A robot's wrist is driven from one side; on the other it needs a hollow pivot for cables. Heights are from the wrist's boss face.

- Wrist: a 54 mm H7 bore, and four M4 threads at 31 mm radius, at −15, 50, 130 and 195°.
- Fork: a lip seal for 80 mm runs from 7 to 12 mm. A 75 × 95 × 10 ball bearing follows, its inner ring from 13 to 23 mm. Its outer ring floats, so the pivot must hold the inner one both ways.
- Cables: a coil 62 mm across outside, which narrows to 50 mm where it enters the wrist. It winds and unwinds as the wrist tilts, and mustn't rub on screws.

The bearing sees up to 2.1 kN. Weld dust outside. 300 a year.

Seal track and bearing seat must run true to each other, so I turn the journal from C45 and cut both in one chucking, with the circlip groove.

A 54 mm pilot, 4 mm long, centres it in the wrist. The 80 mm seal track ends at 13 mm in a shoulder for the inner ring. The 75 mm seat follows, and a circlip in a 72 mm groove holds the ring from outside.

Inside, the coil's narrow turn just fits a 50 mm bore, so its ends are chamfered. From 10 mm up it opens to 66 mm, which leaves the wide turns 2 mm all round.

The M4 heads are sunk to 5 mm above the boss face and end below the coil's floor. Their counterbores cut into the wall and stop 1 mm short of the circlip groove's bottom. That is the thinnest place under load, but it occurs at only four spots round the ring. Thinner still is the lip between each counterbore and the bore's chamfer, 0.5 mm at the coil's floor. It carries no load, but the cables pass over it, so it must be deburred and its edges rounded.

CAD program (FreeCAD, mm):

```python
"""Idle journal."""

import math
import FreeCAD as App
import Part
from FreeCAD import Vector

LEAD = 0.6  # lead-in chamfer of seats and spigots
PLAY = 0.04  # off the diameter of a pilot: the mean clearance of H7/h7
CLEAR = {3: 3.4, 4: 4.5, 5: 5.5, 6: 6.6, 8: 9, 10: 11, 12: 13.5}
COUNTERBORE = {3: 6.5, 4: 8, 5: 10, 6: 11, 8: 15}


def polar(r, angle):
    return r * math.cos(math.radians(angle)), r * math.sin(math.radians(angle))


def turned(profile):
    """A profile of (radius, height), revolved about the z axis."""
    points = [Vector(r, 0, z) for r, z in profile]
    face = Part.Face(Part.makePolygon([*points, points[0]]))
    return face.revolve(Vector(0, 0, 0), Vector(0, 0, 1), 360)


def rod(d, z0, z1, bore):
    return turned([(bore / 2, z0), (d / 2, z0), (d / 2, z1), (bore / 2, z1)])


IDLE_BEARING, IDLE_SEAL, IDLE_LIP = (75, 95, 10), (80, 95, 5), 53  # 6815 and lip seal
BOSS_Y = 46
JOURNAL_PILOT = 54
JOURNAL_BOLTS = [polar(31, angle) for angle in (-15, 50, 130, 195)]
JOURNAL_THREAD, JOURNAL_GRIP = 4, 5


def blank(profiles):
    """A turned blank from its outer and inner profile, both with z rising."""
    outer, inner = profiles
    return turned([*outer, *inner[::-1]])


JOURNAL_SHOULDER = IDLE_LIP + IDLE_SEAL[2] + 1 - BOSS_Y
CLIP_GROOVE = (JOURNAL_SHOULDER + IDLE_BEARING[2], 2.65, 72)  # DIN 471 for 75: z, width, diameter
JOURNAL_L, JOURNAL_BORE, JOURNAL_ROOM, JOURNAL_FLANGE = 32, 50, 66, 10
IDLE_JOURNAL = (
    [(JOURNAL_PILOT / 2 - LEAD, -4), ((JOURNAL_PILOT - PLAY) / 2, LEAD - 4), ((JOURNAL_PILOT - PLAY) / 2, 0), (IDLE_SEAL[0] / 2 - 1, 0), (IDLE_SEAL[0] / 2, 2), (IDLE_SEAL[0] / 2, JOURNAL_SHOULDER),
     (IDLE_BEARING[0] / 2, JOURNAL_SHOULDER), (IDLE_BEARING[0] / 2, JOURNAL_L - LEAD), (IDLE_BEARING[0] / 2 - LEAD, JOURNAL_L)],
    [(JOURNAL_BORE / 2 + 0.6, -4), (JOURNAL_BORE / 2, -3.4), (JOURNAL_BORE / 2, JOURNAL_FLANGE - 1.5), (JOURNAL_BORE / 2 + 1.5, JOURNAL_FLANGE), (JOURNAL_ROOM / 2, JOURNAL_FLANGE),
     (JOURNAL_ROOM / 2, JOURNAL_L - 1), (JOURNAL_ROOM / 2 + 1, JOURNAL_L)],
)

part = blank(IDLE_JOURNAL)
z, width, d = CLIP_GROOVE
part = part.cut(rod(IDLE_SEAL[0], z, z + width, bore=d))
for x, y in JOURNAL_BOLTS:
    part = part.cut(Part.makeCylinder(COUNTERBORE[JOURNAL_THREAD] / 2, JOURNAL_L - JOURNAL_GRIP + 1, Vector(x, y, JOURNAL_GRIP)))
    part = part.cut(Part.makeCylinder(CLEAR[JOURNAL_THREAD] / 2, JOURNAL_GRIP + 2, Vector(x, y, -1)))

result = part.removeSplitter()
Part.show(result)
```
